Two equal plates form the head of a scissor lift and carry a robot's boom between them. An actuator beside them tilts the boom.

Interfaces, along one line from the boom's pivot (x = 0, forward positive):
- x = 0, −28 and −253: M6 bolts, which clamp the plates on pivot sleeves 42.5 mm long.
- x = −160: a flanged bush, 14 mm outside, for the pin on which the actuator swings.

Loads: the actuator holds up to 1,200 N. It stands outside the pair, so the nearer plate takes 2,200 N at x = −160, square to the line, and the same force the other way at x = 0. The bolts at −28 and −253 support the plate.

The pair rides on top of the lift, so weight counts. Outdoor use. We need 20 a year.

The supports make the plate a beam. The rear bolt carries 2,200 x (132 + 28) / 225 = 1,565 N, and over 93 mm that bends the plate by 146 N m at the bush. This is also where the largest hole sits.

So the plate is widest there: 34 mm round the 14 mm hole, tapering to 20 mm at both ends, where the moment fades. In 4 mm plate the net section has 717 mm³, which gives 204 MPa. S355 leaves a good margin; S235 would leave little.

The outline is drawn taut round the end radii and the bush, so it has no inside corners. It is laser cut. The holes are drilled in a jig, at 6.2 mm for the bolts, and the bush's seat is reamed. Bare S355 rusts outdoors, so the plate is painted black, all but the bush's seat. The plate is symmetrical about its line of holes, so one part serves both sides.

The part in build123d (millimetres):

```python
"""Head plate. X counts from the boom's pivot."""

import math
from build123d import *

LINK = 450
LINK_H = 20
BAR_T = 4
PIVOT_HOLE = 6.2
BOOM_AHEAD = 28
TRUNNION_X = -160
TRUNNION_R = 17
TRUNNION_BUSH = (12, 14, 7, 20)


def polar(radius, angle):
    return radius * math.cos(math.radians(angle)), radius * math.sin(math.radians(angle))


def web(*discs):
    """The outline drawn taut round discs (x, y, radius), given anticlockwise."""
    angles = [math.degrees(math.atan2(b[1] - a[1], b[0] - a[0]) - math.acos((a[2] - b[2]) / math.dist(a[:2], b[:2]))) for a, b in zip(discs, discs[1:] + discs[:1])]
    edges = []
    for k, (a, b) in enumerate(zip(discs, discs[1:] + discs[:1])):
        start, end = angles[k - 1], angles[k - 1] + (angles[k] - angles[k - 1]) % 360
        rim = [Vector(a[:2]) + Vector(polar(a[2], t)) for t in (start, (start + end) / 2, end)]
        edges += [Edge.make_three_point_arc(*rim), Edge.make_line(rim[2], Vector(b[:2]) + Vector(polar(b[2], end)))]
    return Face(Wire(edges))


def holes(diameter, *places, mouth=None):
    """Through holes at the given places; mouth is the diameter of a countersink."""
    with Locations(*places):
        if mouth:
            CounterSinkHole(diameter / 2, mouth / 2, counter_sink_angle=90)
        else:
            Cylinder(diameter / 2, 4 * LINK, mode=Mode.SUBTRACT)


apex = -BOOM_AHEAD - LINK / 2
with BuildPart() as plate:
    extrude(web((apex, 0, LINK_H / 2), (TRUNNION_X, 0, TRUNNION_R), (0, 0, LINK_H / 2), (TRUNNION_X, 0, TRUNNION_R)), BAR_T)
    holes(PIVOT_HOLE, *[(x, 0) for x in (apex, -BOOM_AHEAD, 0)])
    holes(TRUNNION_BUSH[1], (TRUNNION_X, 0))

result = plate.part
```
